Motion for a shaken carriage enters a hot water tank through this rod, which slides 25 mm to and fro. Distances run along the rod from its tank end.

- It slides in a plastic guide of 10 mm bore. Over the stroke the guide covers the rod somewhere between 20 and 85 mm.
- A rubber bellows with a 9.5 mm bore is pushed on from the tank end and clamped over the first 7 mm.
- A spool is held on the tank end by an axial M5 screw with 9.5 mm of thread.
- The drive link turns on a shoulder screw, M5 with a 6 mm shoulder, at 102 mm and square to the rod. The shoulder seats 4 mm from the rod's axis, and the link's middle is 10 mm from it.
- Load: 55 N each way, with 13 N sideways at the link.
- Steam and splashes at the tank end.
- 1,000 a year.

Strength hardly matters here; the fits do. Bar of stainless 304 is sawn to 110 mm and ground to 9.8 mm, which leaves 0.2 mm of play in the guide and stretches the bellows' 9.5 mm cuff by 0.3 mm. A short taper on the tank end, 0.35 mm deep over 1.2 mm, starts the cuff without cutting it.

The diameter also leaves 2.4 mm of wall round the axial M5 thread. That thread is 11 mm deep, so the spool's screw seats before it bottoms.

At the link end a flat is milled 4 mm from the axis, to give the shoulder a square seat, and an M5 hole goes right through. The flat starts at 94 mm, so it never enters the guide.

Bending is slight: at the guide the side load gives 13 N x 30 mm / 92 mm³ = 4 MPa. At the link's hole, where least metal is left, the push acts 10 mm off the axis and gives about 55 N x 10 mm / 26 mm³ = 21 MPa.

CAD program (CadQuery, mm):

```python
"""Push rod."""

import cadquery as cq

ROD_D = 9.8
ROD_L = 110
ROD_PIN = 102
ROD_FLAT = 4
ROD_TAP = 11
ROD = [(0, ROD_D / 2 - 0.35), (1.2, ROD_D / 2), (ROD_L, ROD_D / 2)]  # with a lead-in for the bellows

rod = (
    cq.Workplane("XY")
    .polyline([(0, 0), *ROD, (ROD_L, 0)])
    .close()
    .revolve(360, (0, 0), (1, 0))
    .cut(cq.Workplane("YZ").circle(2.5).extrude(ROD_TAP))  # M5, the spool's screw
    .cut(cq.Workplane("YZ").circle(4.2 / 2).extrude(ROD_TAP + 3))
    .cut(
        cq.Workplane("XY", origin=(ROD_PIN, 0, ROD_FLAT))
        .box(2 * (ROD_L - ROD_PIN), ROD_D, ROD_D, centered=(True, True, False))
    )
    .cut(
        cq.Workplane("XY", origin=(ROD_PIN, 0, 0))
        .circle(2.5)  # M5, wrist pin
        .extrude(ROD_D, both=True)
    )
)

result = rod
```
